- The left wall of a wide drawer in a TV cabinet. Two drawers in each cabinet: 6,000 a year.
- Measure from the lower front corner of its inner face: d to the rear, h up, in mm.
- The drawer's front closes it at d = 0. From the front come a cam bolt at h = 76, for a cam centred at d = 24, and 8 mm dowels, reaching 19 in at h = 44 and 108, all 8 from the inner face. The cam is 15 across and 12 high.
- The drawer's back, 16 thick, butts against the inner face from d = 334 to 350. Its end has a cam for a bolt (5 mm hole) at h = 76 and 8 x 30 dowels in 20 mm deep holes at h = 44 and 108.
- The bottom is a 6 mm sheet, underside at h = 13, entering 5.5 deep. It lies on runners that fill the space below it.
- The cabinet's wall is 21 from the inner face and needs some running room. Free height 140; free depth 400.
- The upper edge gets a 2 mm wood strip.
- Opening pull: up to 30 N.

The contents' weight goes from the bottom straight into the runners, so this wall mainly ties front to back. MDF of 16 mm with oak-veneered faces is ample, and leaves 5 mm to the cabinet's wall.

It is 362 long, though the drawer's back ends at 350. The extra 12 mm puts the bolt and dowel holes 20 mm from the end; without it they would be 8 mm from it, and the board could split.

The groove for the bottom is 6.4 wide, from h = 13, and 6 deep, so 10 mm of board remains. It runs the whole length: the sheet slides in from the front, and the drawer's front then covers the groove's end.

At the front end the cam has a 15.2 mm bore, 12.5 deep, opening inward. It can be turned with the front in place, but stays visible in the drawer. The board is 131 high before its strip, giving 133. It is routed, bored in its front end and lacquered.

CAD program (FreeCAD, mm):

```python
"""Drawer left side.

Origin: the middle of the inner face, its strip included; x to the rear, y up, z into the drawer.
So d = x + SIDE_L / 2 and h = y + DRAWER_H / 2.
"""

import FreeCAD as App
import Part
from FreeCAD import Vector

BOARD = 16
EDGING = 2
GROOVE, GROOVE_PLAY = 6, 0.4  # depth, extra width
GRID = 32
DRAWER_L, DRAWER_H = 350, 133  # the box
SIDE_TAIL = 12  # the sides run on past the back, to leave board round its bolts and dowels
FLOOR_T, RECESS = 6, 13  # the drawer's bottom, and the room under it for a concealed runner
DRAWER_CAM = 76  # above the sides' lower edge, with a dowel over and under it
CAM_D = 15
CAM_PLAY = 0.2
CAM_BORE = 12.5
CAM_REACH = 24
BOLT_PILOT, EDGE_HOLE = 5, 8
DOWEL_D = 8
FACE_DEPTH = 12
EDGE_DEPTH = 20
SIDE_L = DRAWER_L + SIDE_TAIL
FLOOR_SLOT = FLOOR_T + GROOVE_PLAY
FLOOR_GROOVE = RECESS + FLOOR_SLOT / 2

CAM_Y = DRAWER_CAM - DRAWER_H / 2
DOWEL_Y = (CAM_Y - GRID, CAM_Y + GRID)
BACK_X = DRAWER_L - BOARD / 2 - SIDE_L / 2  # middle of the drawer's back


def face_hole(x, y, diameter, depth):
    return Part.makeCylinder(diameter / 2, depth, Vector(x, y, 0), Vector(0, 0, -1))


def front_hole(y, diameter, depth):
    return Part.makeCylinder(
        diameter / 2, depth, Vector(-SIDE_L / 2, y, -BOARD / 2), Vector(1, 0, 0)
    )


# The board is cut square, and smaller by its edging.
side = Part.makeBox(
    SIDE_L, DRAWER_H - EDGING, BOARD, Vector(-SIDE_L / 2, -DRAWER_H / 2, -BOARD)
)

# Groove for the drawer's bottom
side = side.cut(
    Part.makeBox(
        SIDE_L,
        FLOOR_SLOT,
        GROOVE,
        Vector(-SIDE_L / 2, FLOOR_GROOVE - FLOOR_SLOT / 2 - DRAWER_H / 2, -GROOVE),
    )
)

# Cam, its bolt's hole and the dowels at the drawer's front
side = side.cut(face_hole(CAM_REACH - SIDE_L / 2, CAM_Y, CAM_D + CAM_PLAY, CAM_BORE))
side = side.cut(front_hole(CAM_Y, EDGE_HOLE, CAM_REACH))
for y in DOWEL_Y:
    side = side.cut(front_hole(y, DOWEL_D, EDGE_DEPTH))

# Cam bolt and dowels at the drawer's back
side = side.cut(face_hole(BACK_X, CAM_Y, BOLT_PILOT, FACE_DEPTH))
for y in DOWEL_Y:
    side = side.cut(face_hole(BACK_X, y, DOWEL_D, FACE_DEPTH))

result = side
Part.show(result)
```
